- Joins the two halves of pruning shears and is the axle on which they turn.
- Datum: the blades' sliding plane, z = 0; the nut is on the + side.
- In order from behind: a bush with an 8 mm bore from z = −8 to −0.5, in the handle that turns on the bolt; a blade with an 8 mm bore, z = 0 to 3; the other handle, z = 3 to 7.2, with a 6.3 mm square hole with 1 mm corners; a nut with an M6 × 0.5 thread, z = 7.4 to 12.7.
- The bolt goes in from behind and must turn with the square hole.
- Its head bears on the bush's 15 mm flange at z = −8, in a 15.9 mm recess that ends at z = −10.3. It shouldn't stand out of it.
- Side load up to 2,200 N when wire is cut; thousands of strokes a day, greased, with damp and grit.
- 50,000 a year.

Everything has to pass an 8 mm bush from behind, so the bolt steps down toward the nut: journal, square, thread.

The journal is ground to 7.97 mm, which leaves 0.03 mm of play. Under 2,200 N its 50 mm² section sees 44 MPa in shear. The load crosses about 5.5 mm from the middle of the bush to the middle of the next bore, which adds 2,200 × 5.5 / 50 mm³ = 240 MPa in bending. The journal ends at z = 2.6, just short of the square hole.

The square is 6.2 mm with 1 mm corners, so it measures 7.94 mm across them and still slips through the bush. It fills the hole from z = 3 to 6 and keys the bolt, so the moving handle can't work the nut loose.

The M6 × 0.5 thread starts at z = 6.75 and ends at 12.4, inside the nut. The domed head is 14 mm across and 2.2 mm high, and lies about 0.1 mm inside its recess.

At this volume the bolt is cold headed from 23MnB4 with its thread rolled, then hardened to 34 HRC, ground on the journal and blackened.

CAD program (CadQuery, mm):

```python
"""Pivot bolt."""

import math

import cadquery as cq

BACK = -7
END_PLAY = 0.01  # set by the nut, in steps of 0.025
FLANGE_T = 1
JOURNAL_D, JOURNAL_END, BOLT_HEAD = 7.97, 2.6, (14, 2.2, 1.2)  # runs through the bush and the counter blade's ground bore
BOLT_SEAT = BACK - FLANGE_T - END_PLAY
SQUARE = 6.2
SQUARE_R = 1
SQUARE_END = 6
BOLT_M, BOLT_PITCH, BOLT_END = 6, 0.5, 12.4  # metric fine M6 x 0.5
BOLT_BLANK, THREAD_START = BOLT_M - 0.65 * BOLT_PITCH, SQUARE_END + 1.5 * BOLT_PITCH


def domed(diameter, height, rim):
    """A round head that bears on z = 0."""
    r, rise = diameter / 2, height - rim
    dome_r = (r**2 + rise**2) / (2 * rise)
    mid = (r / 2, height - dome_r + math.sqrt(dome_r**2 - (r / 2) ** 2))
    return (
        cq.Workplane("XZ")
        .moveTo(0, 0)
        .lineTo(r, 0)
        .lineTo(r, rim)
        .threePointArc(mid, (0, height))
        .close()
        .revolve(360, (0, 0, 0), (0, 1, 0))
    )


head = domed(*BOLT_HEAD).rotate((0, 0, 0), (1, 0, 0), 180).translate((0, 0, BOLT_SEAT))
journal = (
    cq.Workplane("XY", origin=(0, 0, BOLT_SEAT))
    .circle(JOURNAL_D / 2)
    .extrude(JOURNAL_END - BOLT_SEAT)
)
square = (
    cq.Workplane("XY", origin=(0, 0, JOURNAL_END))
    .rect(SQUARE, SQUARE)
    .extrude(SQUARE_END - JOURNAL_END)
    .edges("|Z")
    .fillet(SQUARE_R)
)
blank = (
    cq.Workplane("XY", origin=(0, 0, SQUARE_END))
    .circle(BOLT_BLANK / 2)
    .extrude(THREAD_START - SQUARE_END)
)
thread = (
    cq.Workplane("XY", origin=(0, 0, THREAD_START))
    .circle(BOLT_M / 2)
    .extrude(BOLT_END - THREAD_START)
    .faces(">Z")
    .edges()
    .chamfer(0.6)
)

result = head.union(journal).union(square).union(blank).union(thread)
```
